This is the rear half of a robot's round skirt. It comes off backward for the battery. Datum: robot centre on the floor.

- The front half, 273 in radius, meets it across the middle with lips 5 long and 1.4 thick.
- A chassis disc, radius 268, underside 63 high, has M4 screws 246 behind, 84 to each side, and 152 behind, 208 to each side.
- An M4 nut faces backward, 252 behind, 327 high.
- A base plate, radius 257, lies 343 to 346 high; a ring, radius 256, starts at 381.
- A lidar needs 350 to 381 free, forward of 58 behind centre.
- Two charging strips, 100 x 14, stand 135 and 165 high, studs 38 to each side.
- At 215 high: a 20 mm switch (32 right), a 16 mm sensor (middle), a 16 mm socket (32 left).
- A bump strip runs outside, 72 to 88 high, plug at the back.

2,000 a year.

A large curved cover with many openings suits moulding: ABS, walls 3 mm, painted. It leaves the mould backward, and a slide forms the ends of the lidar slot. The fixing lugs lie along this pull for up to 34 mm, and with level upper and lower faces they would scuff or stick. So each face leans by at least 0.5 degrees along the pull, which thins the longest lugs from 3 mm at the skirt to 2.3 mm at their free ends. The screws close the gap of 0.2 mm that this leaves between lug and chassis beside them.

The skirt rises at 273 mm radius to a sloping shoulder, which leads in over the base plate. Behind the lidar's view the wall goes on up to the ring. Two inside ribs, 8 mm deep, stiffen the skirt at 192 and 280 mm height.

Strips, switch, sensor and socket share a flat-floored recess, 124 x 140 mm. Its floor lies 262 mm behind the centre, 11 mm inside the skirt, so the strips don't touch a wall that the robot backs against. Behind the switch the floor is thinned to 2 mm for its snaps.

For removal, four slotted lugs slide out from between the chassis and the heads of its screws, which are only loosened. One sunk screw at the top, in reach from behind, holds the rest. Rebates at the side seams take the front half's lips and keep both halves in line.

CAD program (CadQuery, mm):

```python
"""Rear drum."""

import math
import cadquery as cq

SIDES = (1, -1)  # left, right
CLEAR = {3: 3.4, 4: 4.5, 5: 5.5, 6: 6.6, 8: 9}  # clearance hole for each metric screw
WALL = 3  # moulded shells
THIN_WALL = 2.5  # floor under the upper screw's head
DRAFT = 1
CORNER_R = 1.5
SEAM = 0.6
LAP = (5, 1.4)  # the lip by which one shell enters the next: length, thickness
BRACKET_HOLE = 16
DRUM_R = 273
DRUM_Z = 60
SHOULDER_Z = 292
SHOULDER_TOP = (263, 344)  # radius, height
SLOT_Z = (350, 381)  # the lidar looks out between these
SLOT_END_X = -58
CREST_R = 259
LIP_R = 254
WAIST_R = 256
STRIP_Z = (72, 88)
DRUM_LUGS = [(x, s * y) for x, y in ((246, 84), (152, 208)) for s in SIDES]  # lower screws of the front shell
REAR_TIE_X = -252
DRUM_RIB_Z, DRUM_RIB_X, DRUM_RIB = (192, 280), 80, 8
CHARGE_X = -262  # floor of the charging recess
CHARGE_RECESS = (124, 140, 180)  # width, height, centre height
CONTACT_Z = (135, 165)
CONTACT_STUD_Y = 38
SWITCH_AT, DOCK_EYE_AT, SOCKET_AT = (-32, 215), (0, 215), (32, 215)  # y, z
PANEL_HOLE, WELL_D = 5.5, 9.2  # hole and well of the upper M4 screw, which has 0.75 of play each way
PLATE_T = 3
BASE_Z = 343  # underside of the base plate


def tan(angle):
    return math.tan(math.radians(angle))


def turned(profile):
    """A solid round Z from (radius, height) corners."""
    return cq.Workplane("XZ").polyline(profile).close().revolve(360, (0, 0, 0), (0, 1, 0))


def peg(d, length, at, way, draft=DRAFT):
    """A drafted boss or core pin: d at its tip, growing along way."""
    return cq.Workplane(obj=cq.Solid.makeCone(d / 2, d / 2 + length * tan(draft), length, cq.Vector(*at), cq.Vector(*way)))


def drum():
    """The wall all round: skirt, shoulder, the lip that lies over the base plate, and the lidar slot."""
    (top_r, top_z), (low, high), base_top = SHOULDER_TOP, SLOT_Z, BASE_Z + PLATE_T
    inner = DRUM_R - WALL
    wall = turned([
        (DRUM_R, DRUM_Z + 1),
        (DRUM_R, SHOULDER_Z),
        SHOULDER_TOP,
        (WAIST_R + 1, high - SEAM),
        (WAIST_R + 1 - WALL, high - SEAM),
        (CREST_R, low),
        (LIP_R, low - 1),
        (LIP_R, base_top + 1.2),
        (top_r - WALL - 0.4, base_top + 0.2),
        (inner, SHOULDER_Z - 0.3),
        *[(inner - 0.2, z) for z in DRUM_RIB_Z[::-1]],
        (inner, DRUM_Z),
    ])
    slot = (
        cq.Workplane("XZ")
        .polyline([(CREST_R, low), (LIP_R, low), (LIP_R, high), (DRUM_R, high), (DRUM_R, top_z), SHOULDER_TOP])
        .radiusArc((CREST_R, low), -8)
        .close()
        .revolve(360, (0, 0, 0), (0, 1, 0))
    )
    ahead = cq.Workplane("XY").box(400, 800, 800, centered=(False, True, True)).translate((SLOT_END_X, 0, 0))
    wall = wall.cut(slot.intersect(ahead))
    for z in DRUM_RIB_Z:  # ribs, which end where they would lose their draft
        rib = turned([(inner - DRUM_RIB, z - 0.6), (inner + 1, z - 0.95), (inner + 1, z + 0.95), (inner - DRUM_RIB, z + 0.6)])
        wall = wall.union(rib.cut(cq.Workplane("XY").box(2 * DRUM_RIB_X, 800, 800)))
    # the collision strips' plugs pass here
    return wall.cut(cq.Workplane("YZ", origin=(0, 0, sum(STRIP_Z) / 2)).circle(6).extrude(400, both=True))


def drum_laps(gap=0):
    """The front shell's lips at the side seams; with a gap, their rebates in the rear shell."""
    (length, thick), (top_r, top_z) = LAP, SHOULDER_TOP
    inner = [(DRUM_R - WALL + 0.1, DRUM_Z + 4 - gap), (DRUM_R - WALL + 0.1, SHOULDER_Z - 0.3), (top_r - WALL + 0.3, top_z - 1 + gap)]

    def outline(x, s, draft):
        corners = [(r + thick + gap - draft, z) for r, z in inner] + [(r + draft - 5 * gap, z) for r, z in reversed(inner)]
        return cq.Wire.makePolygon([cq.Vector(x, s * r, z) for r, z in corners], close=True)

    return [cq.Solid.makeLoft([outline(1, s, 0), outline(-length - gap, s, 0.1)], True) for s in SIDES]


def shoulder(inset):
    return turned([(0, SHOULDER_Z), (DRUM_R - inset, SHOULDER_Z), (SHOULDER_TOP[0] - inset, SHOULDER_TOP[1]), (0, SHOULDER_TOP[1])])


def drum_lugs():
    """Slotted lugs under the chassis; the shell slides on under its screws."""
    inner, lean, r = DRUM_R - WALL, 30 * tan(DRAFT), CLEAR[4] / 2
    lugs = cq.Workplane("XY", origin=(0, 0, DRUM_Z - 1))
    slots = cq.Workplane("XY", origin=(0, 0, DRUM_Z - 1))
    for x, y in DRUM_LUGS:
        low, high = (-30 if y < 0 else -7), (30 if y > 0 else 7)
        lugs = lugs.polyline([(-x - u, y + v) for u, v in [(-5, low), (45, low - 1), (45, high + 1), (-5, high)]]).close()
        slots = (
            slots.moveTo(-x + 6, y - 2.5)
            .lineTo(-x, y - r)
            .threePointArc((-x - r, y), (-x, y + r))
            .lineTo(-x + 6, y + 2.5)
            .close()
        )
    # they thin toward the middle, which gives both faces at least 0.5 degrees of draft along the pull
    ring = turned([(inner - 30, DRUM_Z + lean), (inner, DRUM_Z), (inner + 1, DRUM_Z + 1), (inner + 1, DRUM_Z + WALL), (inner - 30, DRUM_Z + WALL - lean)])
    return lugs.extrude(WALL + 2).cut(slots.extrude(WALL + 2)).intersect(ring)


def charge_recess(inset=0):
    width, height, z = CHARGE_RECESS
    outline = cq.Sketch().rect(width + 2 * inset, height + 2 * inset).vertices().fillet(10 + inset)
    plane = cq.Plane((CHARGE_X + inset, 0, z), (0, 1, 0), (-1, 0, 0))
    return cq.Workplane(plane).placeSketch(outline).extrude(20, taper=-5)


rear = cq.Workplane("XY").box(400, 800, 800, centered=(False, True, True)).translate((-400 - SEAM / 2, 0, 0))
shell = drum().intersect(rear).union(drum_lugs())
for lap in drum_laps(0.2):
    shell = shell.cut(cq.Workplane(obj=lap))

shell = shell.union(charge_recess(WALL).intersect(cq.Workplane("XY").circle(DRUM_R - WALL / 2).extrude(SHOULDER_Z)))
shell = shell.cut(charge_recess())


def recess_corner(edge):
    """Inside corners round the recess's floor, and where its back meets the wall."""
    start = edge.startPoint()
    return (
        edge.Length() >= 10
        and edge.BoundingBox().xmax < CHARGE_X + 1
        and edge.Center().z > STRIP_Z[1]
        and math.hypot(start.x, start.y) < DRUM_R - 1
    )


shell = shell.edges().filter(recess_corner).fillet(CORNER_R)  # round the recess

# a boss that sinks an M4 screw into the shell
tie = (REAR_TIE_X, 0, BASE_Z - BRACKET_HOLE)
shell = (
    shell.union(peg(WELL_D + 4, 20, tie, (-1, 0, 0), 0.5).intersect(shoulder(1)))
    .cut(peg(WELL_D, 20, (tie[0] - THIN_WALL, tie[1], tie[2]), (-1, 0, 0), 0.5))
    .cut(peg(PANEL_HOLE, THIN_WALL, tie, (-1, 0, 0)))
)

holes = (
    cq.Workplane("YZ", origin=(CHARGE_X, 0, 0))
    .pushPoints([(s * CONTACT_STUD_Y, z) for s in SIDES for z in CONTACT_Z])
    .circle(CLEAR[3] / 2)
    .pushPoints([SWITCH_AT])
    .circle(10.1)  # 20 mm round rocker switch
    .pushPoints([SOCKET_AT, DOCK_EYE_AT])
    .circle(8.1)  # GX16 socket, M16 sensor
    .extrude(WALL)
)
shell = shell.cut(holes)
shell = shell.cut(peg(27, 1, (CHARGE_X + WALL - 1, *SWITCH_AT), (1, 0, 0), 30))  # the switch snaps behind 2 mm

result = shell
```
